A motor turns a sample changer's arm by a GT2 belt, 2 mm pitch and 6 mm wide. Its pulley has 20 teeth and stands 44.3 mm from the arm's axis. Design the driven pulley for a 4.5:1 reduction. It also works the home sensor.

Measure from the turning axis, and downward from the turntable's seat face. The turntable offers a 25.9 mm register, 7.5 mm long, and three 2.7 mm pilots at radius 18 mm (60°, 180°, 300°). The belt's centre is 11 mm down. A fixed bearing tower with its screw heads fills radius 23.9 mm from 5.3 mm down. The sensor's slot, at 90°, spans 14.5 to 17.5 mm down and radius 31.2 to 36.2 mm. The motor pulley's flange comes in to radius 36.3 mm.

The arm turns 56° clockwise from home and 300° the other way. The sensor must show on which side it is. Belt pull: 130 N mm / 6.37 mm = 20 N. No lubrication. 3,000 a year.

20 × 4.5 gives 90 teeth, on a diameter of 56.8 mm. Acetal is moulded with the teeth finished, and runs against a belt without grease.

The belt's line lies below the top of the bearing tower, so the pulley is an upside-down cup. Its wall is about 2 mm thick and passes the tower's screws with 1.7 mm to spare. The 2.2 mm web on top has a 26 mm bore for the turntable's register and three holes for screws, whose heads clear those of the tower by 0.7 mm.

Only the lower edge has a flange. The teeth stay open above, so they draw straight out of the mould.

The home flag is a sector of that flange, enlarged to radius 34.7 mm. It covers 57.9°, so the beam stays blocked over all 56° clockwise of home and open on the other side. One reading then tells which way to turn. At 2 mm thick it has 0.5 mm a side in the sensor's slot, and it clears the motor pulley by 1.6 mm.

The model, in CadQuery:

```python
"""Large pulley, as fitted: z runs up the turning axis, and the turntable's seat face is at z = 68.5 (PULLEY_TOP)."""

from math import cos, pi, radians, sin
import cadquery as cq

INSIDE_R = 1


def polar(r, *angles):
    return [(r * cos(radians(a)), r * sin(radians(a))) for a in angles]


LARGE_TEETH = 90
PITCH = 2
LARGE_R = LARGE_TEETH * PITCH / (2 * pi) - 0.254
PULLEY_TOP = 68.5
FLAG_Z = 52.5
FLAG_R = 34.7
HOME_ANGLE = 90
REGISTER_D = 26
PULLEY_SCREWS = polar(18, 60, 180, 300)
TURN_END = 300.2
DISH_TOOTH = 2.1
TABLE_TOOTH = 1.7
TURN_RANGE = (TURN_END - 360 + DISH_TOOTH + TABLE_TOOTH, TURN_END)  # degrees from home; the turn stop's two teeth take up the other 3.8


def level(z):
    return cq.Workplane("XY", origin=(0, 0, z))


toothed = (
    level(FLAG_Z + 1)
    .circle(LARGE_R)
    .extrude(7.5)
    .polarArray(LARGE_R - 0.15, 0, 360, LARGE_TEETH)
    .circle(1.2 / 2)
    .cutBlind(7.5)
)
flange = level(FLAG_Z - 1).circle(LARGE_R + 2).extrude(2)

# the flag covers all the turn below home, so the sensor tells which way home lies
flag_end = HOME_ANGLE - TURN_RANGE[0] + (DISH_TOOTH + TABLE_TOOTH) / 2
start, middle, end = polar(FLAG_R, HOME_ANGLE, (HOME_ANGLE + flag_end) / 2, flag_end)
flag = level(FLAG_Z - 1).moveTo(0, 0).lineTo(*start).threePointArc(middle, end).close().extrude(2)

hub = level(FLAG_Z + 8.5).circle(LARGE_R - 1.7 / 2).extrude(PULLEY_TOP - FLAG_Z - 8.5, taper=1)
cavity = (
    level(FLAG_Z - 1)
    .circle(LARGE_R - 5.3 / 2)
    .extrude(PULLEY_TOP - 2.2 - (FLAG_Z - 1), taper=1)
    .faces(">Z")
    .edges()
    .fillet(INSIDE_R)
)
holes = (
    level(FLAG_Z)
    .circle(REGISTER_D / 2)
    .pushPoints(PULLEY_SCREWS)
    .circle(3.4 / 2)
    .extrude(PULLEY_TOP - FLAG_Z)
)

result = toothed.union(flange).union(flag).union(hub).cut(cavity).cut(holes)
```
